- What it does: closes a toy's swivelling drive disc from below and keeps the axle in when the toy is lifted. In use the weight presses the axle upward, away from this part.
- Datum: centre of the drive axle; x along it, z up. The floor is at z -10.
- Upper half of the disc: 40 mm across, meets at z 0. Two 5 mm bosses at y ±12.5 reach down to z -1.2, for 2.3 x 8 mm screws with heads 4.4 across and 1.9 high.
- Axle: 3 mm to x ±8.75, 2 mm on to ±18.5.
- Wheels: 20 mm across the tyres, which run from x 10.35 to 15.15 on both sides. The hubs, 4.8 mm across, start at 8.75, a flange 18 mm across starts at 9.35, and the rims end at 15.35.
- A crown wheel of 5.3 mm radius turns on the axle near the middle.
- Hard floors with small ridges and crumbs.
- 60,000 a year.

Since the axle pushes upward in use, this half only retains it, and plain ABS does where the upper half may need a better bearing material. It is a moulded cup with a 1.4 mm floor and a 1.3 mm side wall.

Its underside lies 7 mm below the axle, which leaves 3 mm over the floor. The inner face is then at 5.6 mm, only 0.3 mm under the crown wheel. I accept that gap, as lowering the cover would cost ground clearance.

Each wheel passes through a slot 7 x 17.8 mm. At the inner face the wheel is 16.6 mm long, so 0.6 mm is free at each end. Cheeks and pads with half bores close round the axle on both sides of each wheel.

Two tubes locate on the bosses, and their wells sink the screw heads above the underside, so nothing catches on a ridge.

The model, in CadQuery:

```python
"""Disc cover. Here z counts from the floor, so the axle's centre lies at z 10."""

import math
import cadquery as cq

WALL = 1.6
DRAFT = 0.6  # degrees
SLOPE = math.tan(math.radians(DRAFT))
CLEAR_D = 2.6
WELL_D = 5
BOSS_D, TUBE_D, SPIGOT = 5, 7.6, 1.2
WHEEL_D = 20
WHEEL_W = 6
AXLE_Z = WHEEL_D / 2
RUN_D = 2.2
JOURNAL_RUN_D = 3.2
DISC_R = 20
DISC_Z = 3
DISC_WALL = 1.4
CHEEK_X = (6.8, 8.6)
DRIVE_HUB_X = 8.75
AXLE_SEAT_X, AXLE_SEAT_W = (16.8, 18.9), 4.4  # outside the wheels, the axle's ends run in two pads on the disc's wall
DISC_SCREW_Y = 12.5


def turned(profile, plane):
    """A profile of (radius, height) points, closed along its axis and revolved."""
    points = [(0, profile[0][1]), *profile, (0, profile[-1][1])]
    body = cq.Workplane("XZ").polyline(points).close().revolve(360, (0, 0), (0, 1))
    return cq.Workplane(obj=body.val().moved(plane.location))


def tube(at, length, d=TUBE_D):
    """The tube that carries a screw's head, and locates on the boss."""
    return turned([(d / 2, -SPIGOT), (d / 2 + SLOPE * (length + SPIGOT), length)], at)


def well(at, length, d=BOSS_D):
    """The tube's socket, clearance hole and well."""
    socket, clear, head = d / 2 + 0.1, CLEAR_D / 2, WELL_D / 2
    return turned([(socket + 0.2, -SPIGOT), (socket, 0.3 - SPIGOT), (socket, 0), (clear, 0), (clear, WALL), (head, WALL), (head + SLOPE * length, length)], at)


def axle_seats():
    """The room in which the drive axle runs: in the cheeks and in the pads."""
    axle = cq.Workplane("YZ", origin=(0, 0, AXLE_Z))
    journal = axle.circle(JOURNAL_RUN_D / 2).extrude(DRIVE_HUB_X, both=True)
    ends = axle.circle(RUN_D / 2).extrude(AXLE_SEAT_X[1], both=True)
    return journal.union(ends)


def disc_half():
    """The cup of the drive disc below the axle, with a cheek and a pad for the axle on the two sides of each wheel."""
    split = cq.Plane(origin=(0, 0, AXLE_Z), xDir=(1, 0, 0), normal=(0, 0, -1))
    depth = AXLE_Z - DISC_Z
    bore = DISC_R - DISC_WALL
    cup = turned([(DISC_R, 0), (DISC_R - SLOPE * depth, depth - 0.8), (DISC_R - 0.9, depth)], split)
    cup = cup.cut(turned([(bore + 0.1, 0), (bore + 0.1 - SLOPE * depth, depth - DISC_WALL)], split))
    for (inner, outer), width in ((CHEEK_X, 10), (AXLE_SEAT_X, AXLE_SEAT_W)):
        cup = cup.union(
            cq.Workplane("XY", origin=(0, 0, DISC_Z + DISC_WALL))
            .rarray(inner + outer, 1, 2, 1)
            .rect(outer - inner, width)
            .extrude(depth - DISC_WALL, taper=DRAFT)
        )
    return cup.cut(axle_seats())


def disc_pillar(side):
    return cq.Plane(origin=(0, side * DISC_SCREW_Y, AXLE_Z - SPIGOT), xDir=(1, 0, 0), normal=(0, 0, -1))


depth = AXLE_Z - SPIGOT - DISC_Z
part = disc_half()
for side in (-1, 1):
    part = part.union(tube(disc_pillar(side), depth)).cut(well(disc_pillar(side), depth))

wheel_slots = (
    cq.Workplane("XY", origin=(0, 0, DISC_Z))
    .rarray(2 * (DRIVE_HUB_X + 3.7), 1, 2, 1)
    .rect(WHEEL_W + 1, 17.8)
    .extrude(DISC_WALL)
    .edges("|Z")
    .fillet(0.8)
)

result = part.cut(wheel_slots)
```
